On the right front flipper of a wooden turtle, a cover hides the plastic upper arm from above and from the front. Taking distances outward from the shoulder's lift axis, rearward from the arm's line and up from its middle plane, the arm has a flat top at height 3.8 mm, reaches from 2.3 mm forward to 7.7 mm rearward, and has 1.15 mm screw pilots at 10 out, 5.6 rearward and at 20.3 out, 5.2 rearward. The elbow turns at 25 out, 5.3 rearward, in a fork of 2.4 mm radius that reaches 4.2 mm below the middle plane. The blade beyond it must fold freely, and so must the blade's lever, which swings inside the cover to 4.0 mm forward of the arm's line at full fold; the cover carries no load except a finger's touch, and 300 are made a year.

The cover is there for its looks, so it is walnut, carved on both faces and drilled.

Its section is an L. A 1.8 mm top lies flat on the arm, and a 1.5 mm lip hangs down in front to 2.3 mm below the arm's middle plane. The lip stands 2.3 mm clear of the arm's front, but only 0.6 mm clear of the blade's lever at full fold, so its inner face must not be left thick. Outside, the corner is rounded to 3.5 mm; inside, a 1 mm fillet keeps it from splitting.

The outer end is hollowed round the elbow. It covers the fork but leaves the blade free, while the front lip runs on to a point at 30.5 mm and hides most of the joint from ahead. In a level view the fork's lowest 1.9 mm still shows below the lip, so the arm is not yet hidden from the front as it must be. From 18 mm outward the lip must come down to 4.2 mm below the middle plane. There it also passes the ball link under the blade's lever, which reaches 4.2 mm forward of the arm's line (7.0 - 5.3 + 2.5) and so clears the lip by 0.4 mm. At the rear it ends 8.3 mm behind the arm's line, just past the plastic.

Two 1.5 mm holes take 1.4 mm screws, which hold it without glue so that it can come off for service.

The model, in CadQuery:

```python
"""Right sleeve."""

import cadquery as cq

LINK_TOP = 3.8
SLEEVE_FRONT, SLEEVE_REAR, SLEEVE_BOTTOM, SLEEVE_T, SLEEVE_LIP, SLEEVE_R = -6.1, 8.3, -2.3, 1.8, 1.5, 3.5
SLEEVE_START, SLEEVE_END, SLEEVE_TIP, SLEEVE_CORNER, SLEEVE_EDGE = 5.8, 28.3, 30.5, 3.5, 0.6
SLEEVE_HOLLOW = [(30.2, -4.6), (28.8, -2), (27.4, 1), (28.3, 4.8), (27.4, 7.3)]
SLEEVE_SCREWS = [(10, 5.6), (20.3, 5.2)]
SLEEVE_HOLE = 1.5


def make_left_sleeve():
    top, inner = LINK_TOP + SLEEVE_T, SLEEVE_FRONT + SLEEVE_LIP
    section = (
        cq.Workplane("YZ")
        .moveTo(SLEEVE_FRONT, SLEEVE_BOTTOM)
        .lineTo(inner, SLEEVE_BOTTOM)
        .lineTo(inner, LINK_TOP - 1)
        .tangentArcPoint((inner + 1, LINK_TOP), relative=False)
        .lineTo(SLEEVE_REAR + 1, LINK_TOP)
        .lineTo(SLEEVE_REAR + 1, top)
        .lineTo(SLEEVE_FRONT + SLEEVE_R, top)
        .tangentArcPoint((SLEEVE_FRONT, top - SLEEVE_R), relative=False)
        .close()
        .extrude(SLEEVE_TIP + 1)
    )
    # the outer end is hollowed for the elbow, the front lip runs on to a point, and the rear corners are round
    corner = SLEEVE_CORNER + 1
    plan = (
        cq.Workplane("XY")
        .moveTo(SLEEVE_TIP, SLEEVE_FRONT - 0.5)
        .spline(
            [*SLEEVE_HOLLOW, (SLEEVE_END - SLEEVE_CORNER, SLEEVE_REAR)],
            tangents=[(0, 1), (-1, 0)],
            includeCurrent=True,
        )
        .lineTo(SLEEVE_START + corner, SLEEVE_REAR)
        .tangentArcPoint((SLEEVE_START, SLEEVE_REAR - corner), relative=False)
        .lineTo(SLEEVE_START, SLEEVE_FRONT - 0.5)
        .close()
        .extrude(10, both=True)
    )
    return (
        section.intersect(plan)
        .faces(">Z")
        .edges("not <Y")
        .fillet(SLEEVE_EDGE)
        .copyWorkplane(cq.Workplane("XY", origin=(0, 0, top)))
        .pushPoints(SLEEVE_SCREWS)
        .hole(SLEEVE_HOLE)
    )


result = make_left_sleeve().mirror("YZ")
```
